On a hand-held pipette, a swivelling finger support sits above the handle's shoulder, and a tip-ejecting pusher slides up and down beside it. This part lies between them. Heights are from the shoulder.
- The shoulder is 25.8 mm across; the neck above it is 22.4 mm.
- The finger support's underside is at 3 mm, from 23.4 to 26 mm across. It turns ±60° and must turn freely on this part.
- Two grooves for the pusher's lips run out through the shoulder, at about 11 to 13 mm from the axis. The lips must stop level with the shoulder.
- A 2.6 N spring returns the pusher through a 2:1 gear, so the lips arrive with 1.3 N, and with a knock when the thumb slips off.
- The pusher sweeps past outside a radius of 13.45 mm.
- Wiped daily with 70% ethanol, 4 to 40 °C; 20,000 a year.

Two different motions meet here: the support turns on top and the pusher's lips strike from below. If the lips struck the support itself, they would rub on it whenever it turned. A separate ring keeps them apart.

I mould it in acetal, which slides well on the support without grease and takes small knocks.

The ring is 2.9 mm high in the 3 mm gap, so the support is not pinched. Outside it measures 26.2 mm. A loose ring of 26.6 mm, with a 22.8 mm bore, would have 0.15 mm to the passing pusher, but only while it sat centred. Slid over by its 0.2 mm of room round the neck, it would stand 0.05 mm in the pusher's way and rub.

The flat underside runs from 22.8 to 24.8 mm across. It lies across the ends of both grooves, so the same face that rests on the shoulder also stops the lips. A loose ring would not stop them quite level with it: their 1.3 N could lift it by its 0.1 mm of play against the support, so they could end 0.1 mm above the shoulder. To keep them level, the bore is 22.2 mm, so that the ring is pressed onto the 22.4 mm neck and stays on the shoulder. A 0.3 mm chamfer at each end of the bore leads it over the neck's edge. I reckon its grip at about 120 N when new and 60 N once the acetal has relaxed by half, far above 1.3 N. Pressed on, the ring swells by less than 0.1 mm a side, so with the 26.2 mm outside it still clears the pusher by over 0.2 mm, where 26.6 mm could leave as little as 0.05 mm. Whether the knocks can work it upward must be tried on the first mouldings. The outer edges are rounded to 0.7 mm. With no keys or marks, the ring fits either way up.

CAD program (FreeCAD, mm):

```python
"""Thrust ring."""

import FreeCAD as App
import Part
from FreeCAD import Vector

PLAY = 0.1
SHOULDER_Z = 86
REST_Z = 89
JOURNAL_R = 11.2
REST_R = 13.2

inner = JOURNAL_R - 0.1  # pressed onto the neck
outer = REST_R - PLAY  # clears the pusher, even swollen by the press fit
height = REST_Z - SHOULDER_Z - PLAY

ring = Part.makeCylinder(outer, height).cut(
    Part.makeCylinder(inner, height + 2, Vector(0, 0, -1))
)
outer_edges = [
    e for e in ring.Edges
    if isinstance(e.Curve, Part.Circle) and abs(e.Curve.Radius - outer) < 1e-6
]
ring = ring.makeFillet(0.7, outer_edges)
bore_edges = [
    e for e in ring.Edges
    if isinstance(e.Curve, Part.Circle) and abs(e.Curve.Radius - inner) < 1e-6
]
ring = ring.makeChamfer(0.3, bore_edges)  # leads the ring onto the neck

result = ring
Part.show(result)
```
